- Two of these carry the current of a 10 A, 125 V plug, so 4,000,000 are needed a year.
- Datum: the plug's face. In front, the outlet wants a section of 6.35 x 1.5 mm, 15.9 to 18.3 long, with a 3.2 hole centred 11.8 out. The end has to part the outlet's springs.
- Behind the face, from 2.3 to 5.5 mm, lies a nylon plate with a slot of 6.25 x 1.4. Its rear edge has a 0.3 chamfer, and the part is pressed in from that side to a definite depth.
- Behind the plate everything is buried in soft PVC.
- A stranded copper core of 0.82 mm² arrives from the rear and must be joined without solder. The joint ends within 20 mm of the face.
- Load: 44 N forward when the cable is pulled, and the outlet's push backward.

Brass C260 conducts well and can be coined and folded. At 4,000,000 a year, a progressive die cuts the part from 1.5 mm strip, and nickel plating follows.

The blade stands out 17 mm. Its tip has 2.5 mm corner radii and is coined to 0.7 mm over the last 1.2, to part the springs. The section at the 3.2 hole is still 4.7 mm².

Arms 7.8 mm wide stop it on the plate's back. Their flats are only 0.12 mm wide after the radii, so 44 N makes them bed into the nylon. A 2 mm hole between the arms fills with PVC and shares the load both ways.

The tail narrows to 2.5 mm and is thinned to 0.5 mm wings. They close on the strands over 4 mm, to a crimp 1.65 high, so no separate ferrule is needed.

The part in OpenSCAD (millimetres):

```openscad
// Blade.

$fn = 96;
eps = 0.001;

CRIMP_L = 4;
STRIP_T = 0.5;
BLADE_CRIMP_W = 2.5;
STRANDS_W = 1.4;
STRANDS_H = 0.65;
BLADE_W = 6.35;
BLADE_T = 1.5;
BLADE_OUT = 17;
BLADE_HOLE_D = 3.2;
BLADE_HOLE_X = 11.8;
BLADE_TIP_R = 2.5;
BLADE_TIP_L = 1.2;
BLADE_TIP_T = 0.7;
BRIDGE_X = -5.5;
LEAD_IN = 0.3;
STOP_W = 7.8;
STOP_L = 3;
ANCHOR_D = 2;
BLADE_NECK_W = 4.4;
BLADE_CORNER_R = 0.8;
TROUGH_R = 0.5;
PLUG_CRIMP_X = -10.5;
BLADE_WIRE_Z = STRIP_T + (STRANDS_H - BLADE_T) / 2;

// The plane at x, with y to the right and z up.
module across(x, z = 0) {
    translate([x, 0, z]) rotate([90, 0, 90]) children();
}

// Two wings folded over the strands.
module crimp(width) {
    half = STRANDS_H / 2 + STRIP_T;
    wing = width / 2 - half;
    across(PLUG_CRIMP_X - CRIMP_L, BLADE_WIRE_Z)
        linear_extrude(CRIMP_L + eps)
            difference() {
                union() {
                    hull() {
                        for (side = [-1, 1])
                            translate([side * (width / 2 - STRIP_T), STRIP_T - half])
                                circle(r = STRIP_T);
                        translate([-width / 2, STRIP_T - half])
                            square([width, half - STRIP_T]);
                    }
                    for (side = [-1, 1])
                        translate([side * wing, 0]) circle(r = half);
                }
                scale([STRANDS_W / 2, STRANDS_H / 2]) circle(r = 1);
            }
}

// x, y and fillet radius of the corners of tip, stop arms and neck; tail is the length that becomes the barrel.
function blade_corners(tail) =
    let (
        rear = BRIDGE_X - STOP_L,
        half = [
            [BLADE_OUT, BLADE_W / 2, BLADE_TIP_R],
            [BRIDGE_X, BLADE_W / 2, LEAD_IN],
            [BRIDGE_X, STOP_W / 2, LEAD_IN],
            [rear, STOP_W / 2, BLADE_CORNER_R],
            [rear, BLADE_NECK_W / 2, BLADE_CORNER_R],
            [PLUG_CRIMP_X, BLADE_CRIMP_W / 2, BLADE_CORNER_R],
            [PLUG_CRIMP_X - tail, BLADE_CRIMP_W / 2, BLADE_CORNER_R]
        ]
    )
    concat(half, [for (i = [len(half) - 1 : -1 : 0]) [half[i][0], -half[i][1], half[i][2]]]);

// The arc that rounds corner p, between its neighbours before and after, to radius r.
function corner_arc(before, p, after, r) =
    let (
        u = (before - p) / norm(before - p),
        v = (after - p) / norm(after - p),
        turn = atan2(cross(-u, v), -u * v),
        centre = p + (u + v) / norm(u + v) * r / cos(turn / 2),
        first = p + u * r * tan(abs(turn) / 2) - centre,
        start = atan2(first[1], first[0]),
        steps = ceil($fn * abs(turn) / 360)
    )
    [for (i = [0 : steps]) centre + r * [cos(start + turn * i / steps), sin(start + turn * i / steps)]];

// A polygon whose corners are given as [x, y, radius].
module rounded_polygon(corners) {
    n = len(corners);
    xy = [for (c = corners) [c[0], c[1]]];
    polygon([
        for (i = [0 : n - 1])
            each corner_arc(xy[(i + n - 1) % n], xy[i], xy[(i + 1) % n], corners[i][2])
    ]);
}

// The blade's thickness along its length, as a slab: its tip is coined to a lead-in.
module gauge() {
    rotate([90, 0, 0])
        linear_extrude(2 * STOP_W, center = true)
            polygon([
                [PLUG_CRIMP_X, -BLADE_T / 2],
                [BLADE_OUT - BLADE_TIP_L, -BLADE_T / 2],
                [BLADE_OUT, -BLADE_TIP_T / 2],
                [BLADE_OUT, BLADE_TIP_T / 2],
                [BLADE_OUT - BLADE_TIP_L, BLADE_T / 2],
                [PLUG_CRIMP_X, BLADE_T / 2]
            ]);
}

// The ramp on which the barrel's trough runs out in the neck.
module run_out() {
    side = BLADE_CRIMP_W / 2 - STRIP_T;
    floor_z = STRIP_T - BLADE_T / 2;
    // Sheared to climb as far as it runs
    across(PLUG_CRIMP_X)
        multmatrix([
            [1, 0, 0, 0],
            [0, 1, 1, 0],
            [0, 0, 1, 0],
            [0, 0, 0, 1]
        ])
            translate([0, 0, -eps])
                linear_extrude(STOP_L + eps)
                    hull() {
                        for (y = [TROUGH_R - side, side - TROUGH_R])
                            translate([y, floor_z + TROUGH_R]) circle(r = TROUGH_R);
                        translate([-side, floor_z + TROUGH_R]) square([2 * side, BLADE_T]);
                    }
}

// The blade as far as its barrel. The stop arms bear on the bridge, and PVC fills the hole between them.
module blade_front() {
    difference() {
        intersection() {
            linear_extrude(BLADE_T + 2 * eps, center = true)
                difference() {
                    rounded_polygon(blade_corners(CRIMP_L));
                    translate([BLADE_HOLE_X, 0]) circle(d = BLADE_HOLE_D);
                    translate([BRIDGE_X - STOP_L / 2, 0]) circle(d = ANCHOR_D);
                }
            gauge();
        }
        run_out();
    }
}

// The tail leaves the press coined thin and formed to an open U; here its wings are closed on the strands
union() {
    blade_front();
    crimp(BLADE_CRIMP_W);
}
```
